Please design the nut that turns dial rotation into piston position in a pipette. It rides up and down with the plunger but must never rotate.

Datum: the fixed stop face above it, against which a spring of about 5 N returns it.
- Guide bore: 16.0 mm at the stop, slightly wider below.
- Two opposite ribs in the bore: 2.4 mm wide and reaching in to radius 6.0 at the stop, with 0.6° of draft over 23 mm, then a 2 mm lead-in.
- Travel: 18.5 mm down.
- Spindle: stainless, M5 x 0.8. Between its end clip (7 mm across) and its upper shoulder are 25.2 mm, of which the 1.6 mm next to the shoulder are a relief without thread. These two end the dial's range by meeting the nut, and 19 turns are needed between them.

A user may force the dial against its end with 0.1 N m. It runs unlubricated and is steamed at 121 °C. Annual need: 50,000.

Nineteen turns take 15.2 mm of the 25.2 mm between clip and shoulder, so the nut must be 10 mm long. That also keeps at least ten threads engaged, even with the spindle's relief inside the nut.

PVDF slides on stainless steel without lubricant and withstands the steam. The thread is moulded on a pin that unscrews, while the two slots keep the part from turning with it.

The upper 3 mm is a flange 15.7 mm across, which guides the nut in the bore and meets the stop. At full travel its lower face is 21.5 mm down, still above the ribs' lead-in. The slots are 2.7 mm wide and leave 0.15 mm a side at the stop. Forced with 0.1 N m, each rib takes about 7 N on roughly 5.5 mm² of flank, or 1.3 MPa.

Below the flange the body is 9 mm across: it clears the ribs and gives the 7 mm clip a full face to meet. A flat on the flange's edge takes the gate.

CAD program (CadQuery, mm):

```python
"""Adjustment nut."""

from math import radians, tan
import cadquery as cq

DRAFT = 0.6
GATE_FLAT = 0.6
SPINDLE_D = 5
GUIDE_D = 16
RIB_W = 2.4
RIB_R = 6
NUT_L = 10
FLANGE_T = 3
NECK_D = 9


def lean(length):
    return length * tan(radians(DRAFT))


# half section: flange, drafted neck and spindle bore
nut = (
    cq.Workplane("XZ")
    .polyline([
        (SPINDLE_D / 2, 0),
        ((GUIDE_D - 0.3) / 2, 0),
        ((GUIDE_D - 0.3) / 2, -FLANGE_T),
        (NECK_D / 2 - lean(FLANGE_T), -FLANGE_T),
        (NECK_D / 2 - lean(NUT_L), -NUT_L),
        (SPINDLE_D / 2, -NUT_L),
    ])
    .close()
    .revolve(360, (0, 0, 0), (0, 1, 0))
)

# rib slots
slots = (
    cq.Workplane("XY")
    .pushPoints([(0, RIB_R + 1.8), (0, -RIB_R - 1.8)])
    .box(RIB_W + 0.3, 4, 6)
)
nut = nut.cut(slots)

# gate flat
gate = (
    cq.Workplane("XY", origin=(GUIDE_D / 2 - GATE_FLAT, 0, 0))
    .box(2, GUIDE_D, 3 * NUT_L, centered=(False, True, True))
)
nut = nut.cut(gate)

result = nut
```
